We need 3,000 a year of the part that carries the weight of a turning tube bowl on its fixed spindle.

Take the top of the spindle's flange as datum. The flange is stainless, 26 mm across with a 0.4 mm chamfer, and a 16 mm journal rises from its middle. The bowl's polypropylene hub comes down on it with a flat ring between radii 10.4 and 12 mm. The hub's height can be set to suit, up to 2.5 mm above the flange.

The load is 58 N with all tubes filled. The bowl turns at up to 10 rpm, in short steps, and its drive slips at 0.57 N m; friction here should take less than half of that. The bowl is often lifted off for washing, and buffer may reach the joint.

The bowl's hub is polypropylene, so I put a separate sliding face between it and the steel. PA6 runs dry against stainless at this load: the hub's ring has π × (12² − 10.4²) = 113 mm², so the pressure is 58 / 113 = 0.5 MPa. With a friction of 0.25 at a mean radius of 11.2 mm it takes 0.16 N m, under a third of what the drive gives.

The outside is 25 mm. This covers the hub's 24 mm ring and stays on the flange's flat, which ends at 25.2. The bore is 16.4 mm, loose on the 16 mm journal, so the washer drops on, can turn with either face and comes off for cleaning.

It is 1.5 mm thick, within the 2.5 allowed. A plain flat ring moulds in a simple tool, gated at its edge.

The model, in CadQuery:

```python
"""Thrust washer."""

import cadquery as cq

FLANGE_D = 26
JOURNAL_D = (16, 14)
THRUST_H = 1.5

result = (
    cq.Workplane("XY")
    .circle((FLANGE_D - 1) / 2)
    .circle((JOURNAL_D[0] + 0.4) / 2)
    .extrude(THRUST_H)
)
```
